We need the nut that holds a wooden pusher propeller on its motor, and also ends the propeller's hub in a smooth shape. One per aircraft, 20 a year.

The motor's shaft ends in an M8 thread that stands 12 mm out of a flat washer, 28 mm across, lying on the propeller's 32 mm hub. Take the washer's outer face as datum. Nothing lies behind it.

The propeller is driven by friction alone: up to 3 N m at the hub's face, at a mean radius of about 10 mm. It turns at up to 7,000 rpm, so the nut must run true. Wood settles, and crews will retighten the nut in the field without a special spanner. It is exposed to rain and wet grass.

A round body with a central thread is turned from 6061-T6 bar. Base and thread are cut in one chucking, so the seating face is square to the thread and the clamping force is even.

With a friction coefficient of 0.3, 3 N m at 10 mm needs about 1 kN of clamping force. The 12 mm of shaft in the thread is one and a half diameters, ample for that in aluminium. The thread is 15 mm deep, so the shaft never bottoms before the washer is tight.

The base is 28 mm across, like the washer. After an 8 mm straight shoulder the body curves to a 4 mm flat tip, 30 mm from the base. A 3 mm cross hole at 23 mm, beyond the end of the bore, takes a 2.5 mm hex key as a spanner.

CAD program (build123d, mm):

```python
"""Spinner. The pusher's nut, tightened by a bar through its cross hole."""

from build123d import *

CRUISE_SHAFT = 8
SPINNER, SPINNER_NOSE, SPINNER_HOLE = (28, 30, 15), (4, 8, 30), (3, 23)  # diameter, length, thread; tip, shoulder, radius; cross hole and its height
SUBTRACT = Mode.SUBTRACT
ON = (Align.CENTER, Align.CENTER, Align.MIN)


def rod(a, b, d):
    a, b = Vector(a), Vector(b)
    return Solid.make_cylinder(d / 2, (b - a).length, Plane(a, z_dir=b - a))


(d, length, thread), (tip, shoulder, radius), (hole, height) = SPINNER, SPINNER_NOSE, SPINNER_HOLE
with BuildPart() as spinner:
    with BuildSketch(Plane.XZ):
        with BuildLine():
            Polyline((tip / 2, length), (0, length), (0, 0), (d / 2, 0), (d / 2, shoulder))
            RadiusArc((d / 2, shoulder), (tip / 2, length), -radius)
        make_face()
    revolve()
    Cylinder(CRUISE_SHAFT / 2, thread, align=ON, mode=SUBTRACT)  # M8
    Cylinder(3.4, thread + 3, align=ON, mode=SUBTRACT)
    add(rod((-d, 0, height), (d, 0, height), hole), mode=SUBTRACT)

result = spinner.part
```
